We need the upright pin for a drone's folding arm, 1,600 a year. Take z = 0 at the top of the upper bush flange, z up, in mm. The arm's tongue has two flanged plastic bushes, bore 8.02, flange 15 across; the stack reaches down to z -18.5. Below it is the fixed fitting's lower ear, bored 8, ending at z -23.5. The upper ear, from z 0.3 to 5.0, is bored 12. Under the lower ear sit three disc springs, 12.5 x 6.2 x 0.7 each, and an M6 lock nut up to 8 high. They must squeeze the bushes with 2 kN, so that the arm stays at any angle, without bending the ears together. The arm can also pull sideways on the pin with 0.9 kN. Somebody has to hold the pin from above while tightening the nut. It lives outdoors among fertiliser and spray.

The squeeze has to go through the bushes and not the fork. So the pin has a collar of 11.97 mm that slides in the upper ear's 12 mm bore and presses directly on the bush flange. Over about 62 mm², 2 kN is 32 MPa on the plastic.

The 7.97 mm shank ends at z = -23.0, half a millimetre short of the ear's underside. If it came through, the springs would sit on its shoulder and lose their squeeze. Below it an M6 thread runs to z = -34.5, past springs and nut. In the thread 2 kN is 100 MPa, and 0.9 kN across the shank is 18 MPa in shear.

The collar stands 3 mm above the ear, with two flats 10 mm apart for a spanner. All of it except the flats is round, so it is turned from 303 stainless, which cuts freely, then passivated.

The part in build123d (millimetres):

```python
"""Hinge pin. z = 0 bears on the upper bush. The collar slides in the upper ear, so that the springs press the bushes and not the fork."""

from build123d import *

TUBE = 28.575
LEAD_IN = 0.5
BUSH_T = 1
TONGUE_T = 16.5
BUSH_Z = TONGUE_T / 2 + BUSH_T  # the lower flange lies on the fork's floor, the pin's collar on the upper one
PIN_D = 8
PIN_PLAY = 0.03
PIN_COLLAR = 12
PIN_PROUD = 3
PIN_FLATS = 10
PIN_FLATS_H = 2.8
PIN_L = 34.5
PIN_THREAD = 6
DOWN = (Align.CENTER, Align.CENTER, Align.MAX)


def outline(points, radius=0):
    """A face from its corners, in either order, all rounded alike."""
    area = sum(a[0] * b[1] - a[1] * b[0] for a, b in zip(points, [*points[1:], points[0]]))
    with BuildSketch(mode=Mode.PRIVATE) as face:
        Polygon(*(points if area > 0 else points[::-1]), align=None)
        if radius:
            fillet(face.vertices(), radius)
    return face.sketch


def section(points):
    """Half a section (radius, height), ready to be revolved about Z."""
    return Plane.XZ * outline(points)


PIN_TOP, PIN_GRIP = TUBE / 2 + PIN_PROUD - BUSH_Z, TUBE / 2 + BUSH_Z - LEAD_IN
PIN_R, COLLAR_R = (PIN_D - PIN_PLAY) / 2, (PIN_COLLAR - PIN_PLAY) / 2
PIN_SECTION = [(PIN_THREAD / 2 - LEAD_IN, -PIN_L), (PIN_THREAD / 2, LEAD_IN - PIN_L), (PIN_THREAD / 2, -PIN_GRIP), (PIN_R - LEAD_IN, -PIN_GRIP), (PIN_R, LEAD_IN - PIN_GRIP), (PIN_R, 0),
               (COLLAR_R, 0), (COLLAR_R, PIN_TOP - LEAD_IN), (COLLAR_R - LEAD_IN, PIN_TOP)]

with BuildPart() as pin:
    revolve(section([(0, -PIN_L), *PIN_SECTION, (0, PIN_TOP)]), Axis.Z)
    with Locations(*[(0, s * (PIN_FLATS + PIN_COLLAR) / 2, PIN_TOP) for s in (1, -1)]):
        Box(PIN_COLLAR, PIN_COLLAR, PIN_FLATS_H, align=DOWN, mode=Mode.SUBTRACT)

result = pin.part
```
